This body holds three parallel chains of four brass nozzles that draw vacuum inside a gripper bar. 240 a year.

U runs from the inlet face, Y from the middle, Z from the nozzle axes.
- Chains at Y −13, 0 and 13. Press seats: 9 mm at U 0 to 9, 7 mm at 24 to 33, 8 mm at 49 to 58, 10 mm at 98 to 110. The first two must align within 0.01 mm, the others within 0.05.
- Air enters the jets at U 18 to 20, 39 to 41.5 and 66 to 70, from below.
- Below: a 1 mm rubber flap sheet, 75 x 48.8 mm from U 6.5, needing 20% squeeze; then a plate with M3 screws at U 18, 47 and 76, Y ±27.
- Both end faces meet covers with M4 screws at Y ±27, Z −5, and 3 mm dowels at Y ±27, Z 5. An oval O-ring of 1.5 mm cord circles the chains.
- Room: Y ±35, Z up to 14. 6 bar pushes on the inlet face with 400 N.

Alignment decides how this body is cut. The first two seats are reamed from the inlet end in one set-up, 9 mm then 7 mm, so each chain keeps 0.01 mm. The 8 and 10 mm seats come from the other end, where 0.05 mm is enough. In both directions the inner seat is the smaller, so its nozzle passes the outer one.

A block of 110 x 64 x 22 mm fits the room. Three chambers, 44 mm wide and 18 mm deep, open downward at U 10 to 24, 34 to 48 and 58 to 78, round the gaps between the nozzles. The 10 mm webs between them hold the middle nozzles.

A recess 0.8 mm deep sets the 1 mm flap sheet's squeeze at 20%. Grooves 1.15 mm deep in both end faces squeeze the O-ring cord by 23%.

M4 threads 10.5 mm deep carry the 400 N. 6061-T6 mills cleanly and takes pressed brass; a casting would still need every seat reamed.

The part in FreeCAD (millimetres):

```python
"""Ejector body. Its inlet face lies on x = 0 and U runs toward -x. Drive and second nozzle are seated from one end, in line within 0.01; the wide third nozzle and diffuser from the other, within 0.05."""

import math
import FreeCAD as App
import Part
from FreeCAD import Vector

M3 = (3, 0.5, 2.5, 3.4)
M4 = (4, 0.7, 3.3, 4.5)
DRILL_POINT = 140
LEAD_IN = 0.4
PIN_PRESS = 0.02
FACE_GROOVE_W = 2
FACE_GROOVE_DEEP = 1.15
GASKET_GAP = 0.8
GASKET_PLAY = 0.3
EJECTOR_L = 110
EJECTOR_W = 64
EJECTOR_H = 22
CHAIN_YS = (-13, 0, 13)
STAGES, STAGE_W, STAGE_DEEP, STAGE_R = ((10, 24), (34, 48), (58, 78)), 44, 18, 3.5
SEAT_DS = (9, 7, 8, 10)  # reamed seats of the four nozzles
FACE_RING_D = 17
EAR_Y = 27
EAR_Z = 5
EAR_TAP = 10.5
EAR_DRILL = 13
PIN_D = 3
PIN_DEEP = 6
VALVE_U = 47
VALVE_SCREW_PITCH = 29
VALVE_TAP = 7
VALVE_DRILL = 8.5
FLAP_WEB, FLAP_SHEET_W = 3.5, 48.8  # only narrow webs are squeezed, so the valve plate stays flat
VALVE_SCREWS = [(-VALVE_U + k * VALVE_SCREW_PITCH, s * EAR_Y) for k in (-1, 0, 1) for s in (-1, 1)]


def point_length(d):
    return d / 2 / math.tan(math.radians(DRILL_POINT / 2))


def turned(points):
    """A solid of revolution about z through (diameter, z) points."""
    corners = [Vector(d / 2, 0, z) for d, z in points]
    profile = Part.Face(Part.makePolygon(corners + corners[:1]))
    return profile.revolve(Vector(0, 0, 0), Vector(0, 0, 1), 360)


def drilled(d, depth, thread=0, thread_depth=0, lead_in=0):
    """A hole down from z = 0 with its drill point, and a plain thread or a lead-in at its mouth."""
    if thread:
        mouth = [(thread, 0), (thread, -thread_depth), (d, -thread_depth)]
    else:
        mouth = [(d + 2 * lead_in, 0), (d, -lead_in)] if lead_in else [(d, 0)]
    return turned([(0, 0), *mouth, (d, -depth), (0, -depth - point_length(d))])


def bored(d, depth, lead_in=LEAD_IN):
    """A flat-bottomed bore down from z = 0 with a lead-in."""
    return turned([(0, 0), (d + 2 * lead_in, 0), (d, -lead_in), (d, -depth), (0, -depth)])


def cut(shape, tool, *places, facing=(0, 0, 1)):
    """Cuts a hole at each place, into a face that looks along facing."""
    turn = App.Rotation(Vector(0, 0, 1), Vector(*facing))
    for p in places:
        shape = shape.cut(tool.transformed(App.Placement(Vector(*p), turn).toMatrix()))
    return shape


def pocket(u0, u1, width, radius, deep):
    """A block with rounded corners, standing on the plane of the underside."""
    block = Part.makeBox(u1 - u0, width, deep, Vector(-u1, -width / 2, -EJECTOR_H / 2))
    return block.makeFillet(radius, [e for e in block.Edges if e.BoundBox.ZLength > deep / 2])


CHAIN_SPAN = CHAIN_YS[-1] - CHAIN_YS[0]


def slot(x, d, depth):
    """A slot of width d around the chains, extruded from the plane at x by depth along x."""
    y, r = CHAIN_SPAN / 2, d / 2
    a, b, c, e = Vector(x, -y, r), Vector(x, y, r), Vector(x, y, -r), Vector(x, -y, -r)
    outline = Part.Wire([
        Part.LineSegment(a, b).toShape(),
        Part.Arc(b, Vector(x, y + r, 0), c).toShape(),
        Part.LineSegment(c, e).toShape(),
        Part.Arc(e, Vector(x, -y - r, 0), a).toShape(),
    ])
    return Part.Face(outline).extrude(Vector(depth, 0, 0))


body = Part.makeBox(EJECTOR_L, EJECTOR_W, EJECTOR_H, Vector(-EJECTOR_L, -EJECTOR_W / 2, -EJECTOR_H / 2))
for u0, u1 in STAGES:  # the three suction chambers, open below
    body = body.cut(pocket(u0, u1, STAGE_W, STAGE_R, STAGE_DEEP))
# recess that sets the flap sheet's squeeze
body = body.cut(pocket(STAGES[0][0] - FLAP_WEB - GASKET_PLAY, STAGES[2][1] + FLAP_WEB + GASKET_PLAY,
                       FLAP_SHEET_W + 2 * GASKET_PLAY, STAGE_R + GASKET_PLAY, GASKET_GAP))
body = cut(body, drilled(M3[2], VALVE_DRILL, M3[0], VALVE_TAP), *[(x, y, -EJECTOR_H / 2) for x, y in VALVE_SCREWS], facing=(0, 0, -1))
ends = ((0, 1, (SEAT_DS[0], STAGES[0][0]), (SEAT_DS[1], STAGES[1][0])),
        (-EJECTOR_L, -1, (SEAT_DS[3], EJECTOR_L - STAGES[2][1]), (SEAT_DS[2], EJECTOR_L - STAGES[1][1])))
for x, way, outer, inner in ends:
    for d, depth in (outer, inner):
        body = cut(body, bored(d, depth + 1), *[(x, y, 0) for y in CHAIN_YS], facing=(way, 0, 0))
    body = cut(body, drilled(M4[2], EAR_DRILL, M4[0], EAR_TAP), *[(x, s * EAR_Y, -EAR_Z) for s in (-1, 1)], facing=(way, 0, 0))
    body = cut(body, drilled(PIN_D - PIN_PRESS, PIN_DEEP + 1, lead_in=LEAD_IN), *[(x, s * EAR_Y, EAR_Z) for s in (-1, 1)], facing=(way, 0, 0))
    # O-ring groove
    groove = slot(x, FACE_RING_D + FACE_GROOVE_W, -way * FACE_GROOVE_DEEP)
    groove = groove.cut(slot(x, FACE_RING_D - FACE_GROOVE_W, -way * FACE_GROOVE_DEEP))
    body = body.cut(groove)

result = body.removeSplitter()
Part.show(result)
```
